One pivot pin a year is wanted for a wind tunnel model that pitches ±15° on top of a strut. The pin joins the two and is pulled whenever the model comes off.

It lies across the wind. From the strut's centre plane, the model's two ears stand at 36 to 52 mm on each side, with reamed 20 mm bores. Between them the strut's head holds two PTFE-lined bushes of 20 mm bore, each reaching from 14.3 to 35.8 mm. The pin goes in from one side, and an M12 lock nut with a 2.5 mm washer, 16.9 mm high together, secures it on the other. The ears must not be squeezed onto the strut.

The air's side force puts 300 N m of roll and 300 N m of yaw through the pin at once, on top of 1,000 N of the model's weight and 300 N of drag. Motion is slow, without lubrication, and the bushes need a hard, smooth partner.

Both moments reach the pin as opposite forces at the ears, whose centres are 88 mm apart. Each gives 300 / 0.088 = 3.4 kN. With half the weight and half the drag, one ear carries 3.9 kN down and 3.6 kN along the wind, 5.3 kN together. That acts 19 mm outside the bush's centre and bends the pin with 100 N m, or about 128 MPa. Tempered 42CrMo4 carries that easily, and it can be induction hardened and ground for the dry bushes.

The pin is turned to 19.96 mm, which leaves 0.04 mm for running and for pulling it by hand. Its grip is 104.2 mm, 0.2 mm more than across the ears. The washer therefore tightens against the pin's shoulder, and the ears stay free.

The M12 thread is 19 mm long, with a relief at the shoulder, and takes washer and nut. The head is 25 mm in diameter and only 6 mm high, with flats 21 mm apart, so that a spanner can hold it while the nut is turned.

CAD program (OpenSCAD, mm):

```openscad
// Front pin.
//
// z = 0 is the head's underside, which lies on an ear's outer face, 52 mm from the strut's centre plane.
// The shank points down, along -z.

$fn = 96;

// The saddle: a strap on the hull with two ears
gap = 72;
ear = 16;
pin_d = 20;

RUN = 0.04;  // play of a running fit, off the shaft

// Grip, head diameter, head height, thread and its length
grip = gap + 2 * ear + 0.2;
head = pin_d + 5;
head_h = 6;
thread = 12;
pitch = 1.75;
length = 19;

r = (pin_d - RUN) / 2;
root = thread / 2 - 0.75 * pitch;
relief = 3;
lead_in = 0.7 * pitch;
edge = 0.5;  // chamfer on the head and on the shank's end
pin_flats = pin_d + 1;

// Half section of the pin; its points are (radius, height)
module half_section() {
    polygon([
        [0, head_h],
        [head / 2 - edge, head_h],
        [head / 2, head_h - edge],
        [head / 2, 0],
        [r, 0],
        [r, -grip + edge],
        [r - edge, -grip],
        // thread with its relief and lead-in
        [root, -grip],
        [root, -grip - relief],
        [thread / 2, -grip - relief],
        [thread / 2, -grip - length + lead_in],
        [thread / 2 - lead_in, -grip - length],
        [0, -grip - length]
    ]);
}

intersection() {
    rotate_extrude() half_section();
    // a spanner holds the head while the nut is tightened
    cube([2 * head, pin_flats, 2 * (grip + length + 1)], center = true);
}
```
